- Seals the round cover of a cleaning opening in the side of a hydraulic oil tank.
- All diameters are about the opening's centre. The opening is 270 mm wide, in a flat steel wall.
- The cover has a flat recess, 330 mm in diameter and 2.5 mm deep. Its rim is drawn down onto the wall, metal to metal.
- Six M10 screws on a 305 mm circle pass through the joint into tapped holes in the wall. At one of the machine's three openings the wall is only 15 mm thick, and these holes, 16.5 mm deep, come out in the oil. All the screws are set in thread sealant.
- Mineral oil stands up to 0.43 m above the opening's lower edge: 870 x 9.81 x 0.43 = 3.7 kPa, or 0.04 bar.
- The cover comes off for cleaning, and the seal must then be easy to replace.
- Needed: 90 a year.

With only 0.04 bar to hold, a flat ring of sheet rubber is enough. NBR stands mineral oil.

The cover's rim stops on the wall, so the recess sets the squeeze, however hard the screws are tightened. Sheet 3 mm thick in a recess of 2.5 mm is pressed by 0.5 mm, or 17 %. Sheet of 2.5 mm would not be pressed at all.

The outside is 328 mm, which leaves 1 mm all round in the recess for the rubber to spread. It needs more than that: rubber keeps its volume, and a section of 29 x 3 = 87 mm2 is pressed into 30 x 2.5 = 75 mm2. The inside is 270 mm, level with the opening, and the other 12 mm2 bulge about 5 mm into it, where nothing is in the way. Six holes of 11 mm let the screws through and keep the ring in place. Between them and the opening 12 mm of rubber stay unbroken, and 6 mm remain outside them. Where the tapped holes come out in the oil, the ring cannot keep it from the screws: the thread sealant does, and it must be renewed each time the cover is put back.

The ring is laser cut from sheet, which needs no tool for 90 a year.

CAD program (build123d, mm):

```python
"""Cover gasket."""

import math
from build123d import *

def on_circle(radius, angle):
    return radius * math.cos(math.radians(angle)), radius * math.sin(math.radians(angle))


def circle_of(count, diameter, first=0):
    return [on_circle(diameter / 2, first + 360 * k / count) for k in range(count)]


MANHOLE_D = 270
COVER_PCD = 305
GASKET_D = 328
GASKET_T = 3
X, Y, Z = Vector(1, 0, 0), Vector(0, 1, 0), Vector(0, 0, 1)
ADD = Mode.ADD
CUT = Mode.SUBTRACT


def across(axis, at):
    return Plane(axis * at, x_dir=Y if axis == X else X, z_dir=-Y if axis == Y else axis)


def blended(points, radii, closed):
    """Lines through the points, with an arc at each corner that has a radius."""
    marks = []
    for k, (corner, radius) in enumerate(zip(points, radii)):
        if not radius:
            marks.append([corner])
            continue
        back, on = (points[k - 1] - corner).normalized(), (points[(k + 1) % len(points)] - corner).normalized()
        half = math.acos(back.dot(on)) / 2
        reach = radius / math.tan(half)
        marks.append([corner + back * reach, corner + (back + on).normalized() * (radius / math.sin(half) - radius), corner + on * reach])
    edges = []
    for mark, after in zip(marks, marks[1:] + [marks[0] if closed else None]):
        if len(mark) == 3:
            edges.append(Edge.make_three_point_arc(*mark))
        if after and (after[0] - mark[-1]).length > 1e-6:
            edges.append(Edge.make_line(mark[-1], after[0]))
    return Wire(edges)


def sketch(outline):
    """A face from corners (u, v) or (u, v, radius)."""
    return Face(blended([Vector(*p[:2]) for p in outline], [p[2] if len(p) > 2 else 0 for p in outline], True))


def rod(axis, d, start, end, at=((0, 0),), mode=ADD):
    """Cylinders along the axis."""
    with Locations(*(across(axis, (start + end) / 2).location * Pos(*p) for p in at)):
        Cylinder(d / 2, abs(end - start), mode=mode)


def bore(axis, d, start, end, at=((0, 0),)):
    rod(axis, d, start, end, at, CUT)


def turn(axis, profile, mode=ADD):
    """A revolved profile of (diameter, place along the axis[, corner radius])."""
    radial = Y if axis == X else X
    plane = Plane((0, 0, 0), x_dir=radial, z_dir=radial.cross(axis))
    revolve(plane * sketch([(d / 2, *rest) for d, *rest in profile]), Axis((0, 0, 0), axis), mode=mode)


def ring(axis, outer, inner, start, end, mode=ADD):
    turn(axis, [(inner, start), (outer, start), (outer, end), (inner, end)], mode)


with BuildPart() as piece:
    ring(Z, GASKET_D, MANHOLE_D, 0, GASKET_T)
    bore(Z, 11, 0, GASKET_T, circle_of(6, COVER_PCD))

result = piece.part
```
